- Steadies a long, thin pushrod under the tail boom of a model helicopter, near the middle of its length, so that it can't bow when pushed with up to 165 N.
- Boom: round aluminium tube, 25 mm outside. The part can be slid on from its end.
- Rod axis: 25.5 mm below the boom's axis and parallel to it.
- At the guide the rod wears a brass sleeve, 6 mm in diameter and 30 mm long.
- The sleeve slides 8 mm each way and swings up to 0.9 mm to each side.
- It must not creep along the boom in vibration, and must not need oil.
- 1,000 a year.

Nylon runs dry on brass and springs enough to clamp, so the guide is one PA6 moulding, 7 mm long along the boom. A ring with a 2.3 mm wall goes round the boom, and a short leg below it ends in an eye for the sleeve.

The eye is 8 mm wide and 6.3 mm high. That gives 1 mm to each side for the rod's swing but only 0.15 mm above and below.

A 1.2 mm slit runs from the boom's bore down into the eye. One 2.2 mm tapping screw across the leg draws it shut and grips the boom. Its head sits in a moulded pocket.

The part has the same outline all along, with half a degree of draft from the middle to each end, so a simple two-part mould makes it. The screw's hole runs across that direction and is drilled in a jig afterwards, 2.4 mm in one half and 1.7 mm in the other.

The part in CadQuery (millimetres):

```python
"""Rod guide."""

import math

import cadquery as cq

BOOM_D = 25
BOOM_Z = 154
CLAMP_Z = -17.5
ROD_Z = 128.5
ROD_SLEEVE = (6, 0.45)
ROD_GUIDE_T = 7
ROD_GUIDE_HOLES = (2.4, 1.7)
ROD_GUIDE_EYE = (ROD_SLEEVE[0] + 2, ROD_SLEEVE[0] + 0.3)  # width and height: room for the rod's swing of 0.9 to each side, but close on the sleeve above and below


def bore(at, way, d, depth):
    """A plain hole from a point on the face, along a direction."""
    return cq.Workplane(cq.Plane(origin=at, normal=way)).circle(d / 2).extrude(depth)


ROD_GUIDE_LEG, ROD_GUIDE_SEAT = 5.7, 3.8
drilled = True

half_t = ROD_GUIDE_T / 2
draft = 0.5
ring_r = BOOM_D / 2 + 2.3
eye_y = ROD_Z - BOOM_Z
end_r = (ROD_GUIDE_EYE[1] + 3.4) / 2
end_x = ROD_GUIDE_LEG - end_r

# the fillets between ring and leg
neck_r = 4
neck_x = ROD_GUIDE_LEG + neck_r
neck_y = -math.sqrt((ring_r + neck_r) ** 2 - neck_x**2)
ring_x = neck_x * ring_r / (ring_r + neck_r)
ring_y = neck_y * ring_r / (ring_r + neck_r)

body = (
    cq.Workplane("XY")
    .moveTo(ROD_GUIDE_LEG, eye_y)
    .lineTo(ROD_GUIDE_LEG, neck_y)
    .tangentArcPoint((ring_x, ring_y), relative=False)
    .threePointArc((0, ring_r), (-ring_x, ring_y))
    .tangentArcPoint((-ROD_GUIDE_LEG, neck_y), relative=False)
    .lineTo(-ROD_GUIDE_LEG, eye_y)
    .tangentArcPoint((-end_x, eye_y - end_r), relative=False)
    .lineTo(end_x, eye_y - end_r)
    .tangentArcPoint((ROD_GUIDE_LEG, eye_y), relative=False)
    .close()
    .extrude(half_t, taper=draft)
)

# the openings widen towards the faces
boom = cq.Workplane("XY").circle(BOOM_D / 2).extrude(half_t, taper=-draft)
seat = (
    cq.Workplane("XY", origin=(-ROD_GUIDE_SEAT - 3, CLAMP_Z, 0))
    .placeSketch(cq.Sketch().rect(6, 5.4).vertices().fillet(0.5))
    .extrude(half_t, taper=-draft)
)
eye = (
    cq.Workplane("XY", origin=(0, eye_y, 0))
    .slot2D(*ROD_GUIDE_EYE)
    .extrude(half_t, taper=-draft)
)
slit = (
    cq.Workplane("XY", origin=(0, eye_y + 15 / 2, 0))
    .rect(1.2, 15)
    .extrude(half_t, taper=-draft)
)

half = body.cut(boom).cut(seat).cut(eye).cut(slit)
guide = half.union(half.mirror("XY"))

for way, d in zip(((-1, 0, 0), (1, 0, 0)), ROD_GUIDE_HOLES) if drilled else ():
    guide = guide.cut(bore((0, CLAMP_Z, 0), way, d, 7))

result = guide
```
